Design the hub that links a motor's shaft to the two sliding discs of its holding brake. Positions are from the shaft's shoulder, against which the hub stands.

- Shaft: 45.03 mm, with a 14 x 9 x 36 mm key seated 5.5 mm deep. A snap ring closes the space at 40 mm.
- Discs: steel, 3 mm thick, at 23.9 to 26.9 and 35.5 to 38.5 mm. They slide 0.4 mm at most. Their holes will be cut to suit the hub, and must stay well inside the linings' 94 mm bore.
- The brake's two plates, which do not turn, have 86 mm bores.
- Torque: up to 170 N m, either way, without slip.
- The discs are slid on blind, from the snap ring's end.
- Needed: 5,000 a year.

Many small teeth share the load between thin discs, but they are slow to cut. Pressing and sintering forms them with the keyway, at no cost per tooth, and 5,000 a year pay for the tool. Only the bore and the chamfers are machined.

I choose 22 teeth with 30 degree flanks, 62 mm at the roots and 69 mm over the tips. They pass the plates with 8.5 mm to spare. At 33 mm radius, 170 N m is 5,150 N; on 22 flanks, about 2.4 mm high between their rounded corners and 2 x 3 mm wide, that is 16 MPa. The key bears 170 / 0.0225 = 7,560 N on 22 x 3.5 mm, about 98 MPa, even without help from the press fit.

The 62 mm root leaves almost 4 mm over the keyway's corners. The hub fills the 40 mm between shoulder and ring. A 1.2 mm lead-in on the teeth's rear end helps the discs on.

The part in CadQuery (millimetres):

```python
"""Brake hub."""

import math
import cadquery as cq

LEAD_IN = 0.5
SPLINE_TEETH = 22
SPLINE_MODULE = 3
SPLINE_ANGLE = 30
SPLINE_ROUND = 0.6
HUB_SPLINE = (62, 69)
HUB_L, HUB_LEAD_IN = 40, 1.2
HUB_KEY = (14, 9, 36, 5.5)
HUB_SEAT_D = 45
KEYWAY_PLAY = 0.1


def tan(degrees):
    return math.tan(math.radians(degrees))


def polar(radius, degrees):
    return radius * math.cos(math.radians(degrees)), radius * math.sin(math.radians(degrees))


def half_section(points):
    """A section revolved about z, from (radius, z) corners."""
    return cq.Workplane("XZ").polyline(points).close().revolve(360, (0, 0, 0), (0, 1, 0))


def mirrored(points):
    return [(x, -y) for x, y in points]


def turned(points, degrees):
    cos, sin = polar(1, degrees)
    return [(x * cos - y * sin, x * sin + y * cos) for x, y in points]


def keyway_top(key, d):
    """From the axis to the roof of a hub's keyway."""
    return d / 2 + key[1] - key[3] + 0.3


def spline_corners(diameters):
    """Corners of the hub's teeth; the flanks are straight."""
    flank = [(d / 2, math.pi * SPLINE_MODULE / 4 - (d - SPLINE_MODULE * SPLINE_TEETH) / 2 * tan(SPLINE_ANGLE)) for d in diameters]
    return [p for k in range(SPLINE_TEETH) for p in turned([*mirrored(flank), *flank[::-1]], 360 * k / SPLINE_TEETH)]


def spline_outline(diameters):
    corners = spline_corners(diameters)
    return cq.Sketch().polygon(corners + corners[:1]).vertices().fillet(SPLINE_ROUND).reset()


r, tip = HUB_SEAT_D / 2, HUB_SPLINE[1] / 2
bore = half_section([(0, 0), (r + LEAD_IN, 0), (r, LEAD_IN), (r, HUB_L), (0, HUB_L)])
tip_chamfer = half_section([(tip - HUB_LEAD_IN, HUB_L), (tip + 1, HUB_L - HUB_LEAD_IN - 1), (tip + 1, HUB_L)])
keyway = cq.Workplane("XY").box(
    keyway_top(HUB_KEY, HUB_SEAT_D), HUB_KEY[0] + KEYWAY_PLAY, HUB_L, centered=(False, True, False)
)

result = (
    cq.Workplane("XY")
    .placeSketch(spline_outline(HUB_SPLINE))
    .extrude(HUB_L)
    .cut(bore)
    .cut(tip_chamfer)
    .cut(keyway)
)
```
